Where the mains cord leaves the side of our stone saw's handle it gets bent all day. Please design the guard that stops it from kinking there, on both sides of the wall.

Take the inner face of the handle wall as zero, with outward positive:

- The wall has a 13 mm round hole, 9.5 mm long, narrowing outward by about 0.2 mm. The flat round it is about 19 mm across inside and 17.7 mm outside.
- The cord is a rubber cable, 7 mm across, threaded through after the guard is in place.
- Inside, the cord turns 90° toward its clamp on a 25 mm radius at its centre line. That bend starts at +8 mm.
- Outside, the cord hangs down.

The guard must stay put when the cord is tugged, with no extra parts. Stone dust must not creep in along the cord. EN 62841-1 applies. We build 60,000 saws a year.

A cord breaks where a stiff support ends suddenly, so the guard has to grow softer toward its tip. I mould it in chloroprene rubber, which bends with the cord and resists weather.

Outside the wall it runs on for 56 mm and tapers from 13.7 to 10.5 mm. It is moulded with a 24° droop on a 130 mm radius, so the cord already points down at rest.

Two collars hold it, one on each face of the wall. The inner one is 17 mm across and 2.5 mm thick. The outer one is 15.5 mm with a 30° cone, so it can be squeezed through the 13 mm hole from inside. Between them the 13.7 mm body is compressed in the hole.

The bore is 7 mm and closes to 6.8 mm at the tip, which wipes the cord and keeps dust out. At the inner end it flares to about 12.5 mm along a 21.5 mm radius. That is the inside of the cord's own bend, so no edge presses into the jacket.

The model, in build123d:

```python
"""Cord guard."""

from math import radians, tan
from build123d import *

WALL = 2.5
DRAFT = 1
CORD_D = 7
CORD_HOLE = 13
CORD_SEAT = 11
CORD_BOSS = 9.5
CORD_BEND = 130
CORD_DROOP = 24
CORD_TURN = 25
CORD_Z = -6
CORD_BORE = (CORD_D, CORD_D - 0.2)  # the guard hugs the cord, and its tip closes on it against slurry


def turned(*points):
    """Round about Z, from the (radius, z) corners of its section."""
    with BuildPart() as p:
        with BuildSketch(Plane.XZ):
            Polygon(*points, align=None)
        revolve(axis=Axis.Z)
    return p.part


def peg(d, z0, z1, draft=DRAFT):
    """d across at z0, narrowing toward z1."""
    return turned((0, z0), (d / 2, z0), (d / 2 - abs(z1 - z0) * tan(radians(draft)), z1), (0, z1))


def droop(part):
    """A place along the cord guard's bend, from 0 to 1."""
    return Pos(0, -CORD_BEND, 11) * Rot(CORD_DROOP * part, 0, 0) * Pos(0, CORD_BEND, 0)


def cord_way(root, tip):
    with BuildPart() as p:
        for part in (0, 1 / 3, 2 / 3, 1):
            with BuildSketch(droop(part)):
                Circle((root + (tip - root) * part) / 2)
        loft()
        add(peg(root, -WALL, 11, 0))
    return p.part


def cord_bore():
    """The guard's bore, with a bell mouth in which the cord begins its bend to the clamp."""
    r, start = CORD_BORE[0] / 2, CORD_Z + CORD_TURN - CORD_SEAT
    with BuildPart() as p:
        add(cord_way(*CORD_BORE))
        with BuildSketch(Plane.XZ):
            Polygon((0, -WALL), (CORD_D, -WALL), (CORD_D, start), (0, start), align=None)
            with Locations((CORD_TURN, start)):
                Circle(CORD_TURN - r, mode=Mode.SUBTRACT)
        revolve(axis=Axis.Z)
    return p.part


with BuildPart() as p:
    add(cord_way(CORD_HOLE + 0.7, 10.5))
    add(peg(CORD_HOLE + 4, -WALL, 0, 0))
    add(peg(CORD_HOLE + 2.5, CORD_BOSS, CORD_BOSS + 1.2, 30))
    add(cord_bore(), mode=Mode.SUBTRACT)

result = p.part
```
